The emergency key on a robotic mower's back: slapped with a palm, it must stop the machine. Positions are from its pivot axis on the centre line.

- Pivot: 5 mm pin across the mower, in fixed ears just outside y = ±32 mm. Travel 4°.
- Opening in the cover: 87 mm wide. Its rear edge is an arc of 115.5 mm radius, centred 17 mm ahead of the pivot. Its front edge is a curved rim, 54 mm behind the pivot on the centre line and 45 mm at y = ±35. The cover's face lies 10 mm above the axis at the rear edge and 16 mm at the rim. The cover can sway 4 mm back, and 1.2 mm forward or sideways.
- Sealed lid 13 mm below the axis. Two springs, 9 mm outside, stand on it 79 mm behind and 22 mm to each side. They are 24.5 mm long at rest and push with 7 N together, 16 N when down.
- A magnet, 8 x 4 mm, 79 mm behind; its underside rests 4 mm below the axis.
- Rest posts: 38 mm ahead, y = ±30, tops 6 mm below the axis.
- Landing wedges: 62 to 80 mm behind, y = ±39.9, 3 mm wide, sloped to meet a flat edge 6 mm below the axis after 4°.
- Palm load 200 N. Sun and rain. 60,000 a year.

A 200 N palm at 79 mm is 16 N m, far too much for slim arms. So the arms only guide, and the cap's side walls carry. After 4 degrees their lower edges lie on the two wedges, 2.2 mm wide and 18 mm long each. That makes 200/79 = 2.5 MPa.

The cap is 82 mm wide, which leaves 2.5 mm each side against 1.2 mm of sway. Its hollow front follows the rim and stays at least 5 mm behind it, against 4 mm of sway. Its outer edge is curved like the opening, and its top is bowed and bevelled for a hand. Two arms, 3.4 mm thick and 12 mm deep, run forward past the pivot. Their tails rest on the posts, which sets the upper position. Thin webs carry the arms on through the cap.

Inside hang two cups for the springs and a seat for the magnet, which sinks about 5.5 mm when pressed.

I mould it in ASA, since its signal colour must last in the sun. Everything draws downward except the two pivot holes, which side pins core.

The model, in CadQuery:

```python
"""Stop key, in the mower's coordinates: x points forward, y to the left, z up. The pivot axis lies at x = -212, z = 179."""

import math
import cadquery as cq

CORE_DRAFT = 0.55
SMALL_INSIDE_R = 1
STOP_HALF = 41
STOP_WALL = 2.2
STOP_PLAN = ((-313, 0, 92), (-297.5, STOP_HALF, 4), (-259.5, STOP_HALF, 2), (-278.5, 0, 66), (-259.5, -STOP_HALF, 2), (-297.5, -STOP_HALF, 4))
STOP_TOP, STOP_BOW = (-290, 196.3, 0.09), 400  # its top slopes like a plane (x, z, slope) and is bowed across
STOP_Z = 173
STOP_PIVOT = (-212, 179)
STOP_ARM_Y = 30
STOP_TAIL = 38
STOP_PIN = (5, 80)
STOP_BEVEL_Z = 188.5
STOP_MAGNET, STOP_SPRING_Z, STOP_INSIDE_R = (-291, 0, 175), 190.5, 0.8
STOP_SPRING_D = 9
MAGNET_D = 8
MAGNET_H = 4
MAGNET_PLAY = 0.15
SENSOR_SCREW_Y = 22


def outline(corners, inset=0.0, z=0.0):
    """The closed wire through corners (x, y) or (x, y, radius), moved inward by inset."""
    p = [cq.Vector(c[0], c[1], z) for c in corners]
    hand = math.copysign(1, sum(a.cross(b).z for a, b in zip(p, p[1:] + p[:1])))
    ends, arcs = [], []
    for k, corner in enumerate(corners):
        a, b = (p[k] - p[k - 1]).normalized(), (p[(k + 1) % len(p)] - p[k]).normalized()
        tip = p[k] + cq.Vector(0, 0, hand).cross(a + b) * (inset / (1 + a.dot(b)))
        if len(corner) > 2 and corner[2]:
            r = max(corner[2] - inset * math.copysign(1, hand * a.cross(b).z), 0.3)
            half = math.acos(a.dot(b)) / 2
            middle = tip + (b - a).normalized() * (r * (1 / math.cos(half) - 1))
            ends.append((tip - a * (r * math.tan(half)), tip + b * (r * math.tan(half))))
            arcs.append([cq.Edge.makeThreePointArc(ends[-1][0], middle, ends[-1][1])])
        else:
            ends.append((tip, tip))
            arcs.append([])
    return cq.Wire.assembleEdges([e for k in range(len(p)) for e in (cq.Edge.makeLine(ends[k - 1][1], ends[k][0]), *arcs[k])])


def lofted(wires):
    solid = cq.Solid.makeLoft(wires, True)
    if solid.Volume() < 0:
        solid = cq.Solid.makeLoft(wires[::-1], True)
    return cq.Workplane(obj=solid)


def boss(x, y, root, tip, d, draft=0.7):
    """A boss or a core pin: d across at its tip, and wider toward its root."""
    way, length = math.copysign(1, tip - root), abs(tip - root)
    foot = d / 2 + length * math.tan(math.radians(draft))
    return cq.Workplane(obj=cq.Solid.makeCone(foot, d / 2, length, cq.Vector(x, y, root), cq.Vector(0, 0, way)))


def rib(x0, x1, y, root, tip, t=1.6, draft=0.7):
    """A straight drafted rib from x0 to x1, t thick at its tip."""
    corners = [(x0, y - t / 2), (x1, y - t / 2), (x1, y + t / 2), (x0, y + t / 2)]
    spread = abs(tip - root) * math.tan(math.radians(draft))
    return lofted([outline(corners, 0, tip), outline(corners, -spread, root)])


def stop_cap(inset):
    """The STOP key's cap: upright through the cover, bevelled above it, with a bowed top."""
    x, z, slope = STOP_TOP
    plan = [(u, v, max(r, inset + 1.5 * SMALL_INSIDE_R)) for u, v, r in STOP_PLAN]
    rear = [(u + 4 * (u > x), v, r + 5.5 * (r < 10)) for u, v, r in plan]
    sections = [outline(plan, inset, STOP_Z - bool(inset)),
                outline([(u, v, r + 0.5 * (r < 10)) for u, v, r in plan], inset + 0.5, STOP_BEVEL_Z),
                outline(rear, inset + 5.5, 206)]
    bow = cq.Plane(
        origin=(x - 60, 0, z - inset - 60 * slope - STOP_BOW * math.hypot(1, slope)),
        xDir=(0, 1, 0),
        normal=(1, 0, slope),
    )
    return lofted(sections).intersect(cq.Workplane(bow).circle(STOP_BOW).extrude(200))


def is_top_or_slot_wall(face):
    """Picks the bowed top and the walls of the slots that form the webs."""
    if face.geomType() == "CYLINDER":
        return True
    return abs(face.normalAt().y) > 0.99 and abs(face.Center().y) < STOP_ARM_Y + 3


STOP_PIN_HOLE = STOP_PIN[0] + 0.25
STOP_SPRINGS = [(STOP_MAGNET[0], SENSOR_SCREW_Y), (STOP_MAGNET[0], -SENSOR_SCREW_Y)]

magnet_x, magnet_y, magnet_z = STOP_MAGNET
key = stop_cap(0).faces(">Z").edges().fillet(1.4)

# Arms, spring cups and magnet seat
for side in (1, -1):
    key = key.union(rib(-272, STOP_PIVOT[0] + STOP_TAIL + 2, side * STOP_ARM_Y, STOP_Z, STOP_Z + 12, 3.4))

hollow = stop_cap(STOP_WALL)
for side in (1, -1):  # webs that carry the arms on through the cap
    hollow = hollow.cut(rib(-315, -255, side * (STOP_ARM_Y + 0.8), 204, STOP_Z - 2, 1.4, CORE_DRAFT))
hollow = (
    hollow.faces()
    .filter(is_top_or_slot_wall)
    .edges()
    .filter(lambda e: e.Center().z > STOP_Z)
    .fillet(STOP_INSIDE_R)
)
key = key.cut(hollow)

bosses = boss(magnet_x, magnet_y, 204, magnet_z, MAGNET_D + 3)
for x, y in STOP_SPRINGS:
    bosses = bosses.union(boss(x, y, 204, 185, STOP_SPRING_D + 3.2))
key = key.union(bosses.intersect(stop_cap(STOP_WALL / 2)))

for x, y in STOP_SPRINGS:
    key = key.cut(boss(x, y, 184, STOP_SPRING_Z, STOP_SPRING_D + 0.4))
    key = key.cut(boss(x, y, 188, 193, STOP_SPRING_D - 2.4))

magnet_seat = (
    cq.Workplane("XY", origin=(magnet_x, magnet_y, STOP_Z))
    .circle((MAGNET_D + MAGNET_PLAY) / 2)
    .extrude(magnet_z + MAGNET_H - STOP_Z)
)
key = key.cut(magnet_seat)
key = key.cut(boss(magnet_x, magnet_y, STOP_Z + MAGNET_H, 193.6, MAGNET_D - 1.4))

pivot = cq.Workplane("XZ").center(*STOP_PIVOT).circle(STOP_PIN_HOLE / 2).extrude(STOP_HALF, both=True)
key = key.cut(pivot)

result = key
```
